- One of two folding handles of a 98 mm high mug; a mirror-image partner does the other side. Squeezed together, the two make one grip.
- Heights count from the mug's base. The wall's outside radius is 40 mm.
- Hinge: two straps on the wall, 10 mm high, centred at 35.4 and 72.8 mm. Each has an upright channel, 2.6 mm deep from the wall and open at both ends.
- Folded, it follows the wall and stays within 50 mm of the mug's axis. Opened by about 145°, it meets its partner on the plane through the mug's axis, 16° round from the hinge.
- Finger room when open: 40 mm high, 25 mm deep.
- Lifting: 8 N at the grip; tipping adds 8.6 N across each hinge.
- It must stay at any angle, and go on after the straps are welded.
- Wet, near a flame, held bare-handed.
- 50,000 a year.

A single bent wire can be handle, hinge pin and spring in one. It is 2.5 mm titanium, which carries little heat to the fingers and fits the channels with 0.1 mm of play.

Two stubs point at each other and reach 4.4 mm into the straps. The wire former overbends the grip's corners by 2.3°, so the fitted loop pinches the straps with an estimated 4.5 N and stays where it is put. Springing it in takes about 370 MPa, so the wire is half hard, with 550 MPa yield. The lower arm takes 4.5 + 8 / 2 = 8.5 N; with tipping, (8.5 × 39 + 8.6 × 18) / 1.53 = 318 MPa.

The arms run at 81 and 26.5 mm, which leaves 52 mm between them for fingers. Each turns 35° round the wall, so the folded grip reaches only 5.1 mm out from it. Chamfers of 0.4 mm lead the tips in.

The part in CadQuery (millimetres):

```python
"""Front handle."""

from math import cos, radians, sin, tan
import cadquery as cq

CUP_R = 40
WIRE_D = 2.5
HANDLE_TOP = 81  # centre lines of the arms
HANDLE_BOTTOM = 26.5
KNEE_RISE = 1  # the lower arm slopes up to its stub
STUB_R = 1.5 * WIRE_D
NECK_TOP = 3.2  # from each arm to its strap's edge, where the bend bears in the channel's mouth
NECK_BOTTOM = 2.9
STUB_IN = 4.4  # from there to the tip inside the channel
TIP_CHAMFER = 0.4  # leads the stub in
BOW_ANGLE = 35  # each arm turns so far round the wall
EAR_TOP = 30  # from the bow's corner to the grip's corners
EAR_BOTTOM = 23
LOOP_R = 15  # of bows and grip corners
HINGE_R = CUP_R + WIRE_D / 2


def polar(r, angle):
    return cq.Vector(r * cos(radians(angle)), r * sin(radians(angle)), 0)


def handle_path(side):
    """Corners and bend radii of a handle whose hinge is the z axis; side 1 folds toward +y."""
    top, bottom = cq.Vector(0, 0, HANDLE_TOP), cq.Vector(0, 0, HANDLE_BOTTOM)
    knee = bottom + cq.Vector(0, 0, KNEE_RISE)
    bow = cq.Vector(0, side * HINGE_R * tan(radians(BOW_ANGLE / 2)), 0)
    way = polar(1, side * (90 + BOW_ANGLE))
    corners = [top - cq.Vector(0, 0, NECK_TOP + STUB_IN), top, top + bow, top + bow + way * EAR_TOP,
               bottom + bow + way * EAR_BOTTOM, bottom + bow, knee,
               knee + cq.Vector(0, 0, NECK_BOTTOM + STUB_IN)]
    return corners, [STUB_R, *[LOOP_R] * 4, STUB_R]


def rounded_path(corners, radii):
    """Wire through the corners, each inner one rounded to its bend radius."""
    edges = []
    start = corners[0]
    for before, corner, after, r in zip(corners, corners[1:], corners[2:], radii):
        u = (before - corner).normalized()
        v = (after - corner).normalized()
        half = u.getAngle(v) / 2
        bend_start = corner + u * (r / tan(half))
        bend_middle = corner + (u + v).normalized() * (r / sin(half) - r)
        bend_end = corner + v * (r / tan(half))
        edges.append(cq.Edge.makeLine(start, bend_start))
        edges.append(cq.Edge.makeThreePointArc(bend_start, bend_middle, bend_end))
        start = bend_end
    edges.append(cq.Edge.makeLine(start, corners[-1]))
    return cq.Wire.assembleEdges(edges)


def bent_wire(d, corners, radii, tip):
    return (
        cq.Workplane(cq.Plane(origin=corners[0], normal=corners[1] - corners[0]))
        .circle(d / 2)
        .sweep(rounded_path(corners, radii))
        .faces("%PLANE")
        .edges()
        .chamfer(tip)
    )


result = bent_wire(WIRE_D, *handle_path(1), TIP_CHAMFER)
```
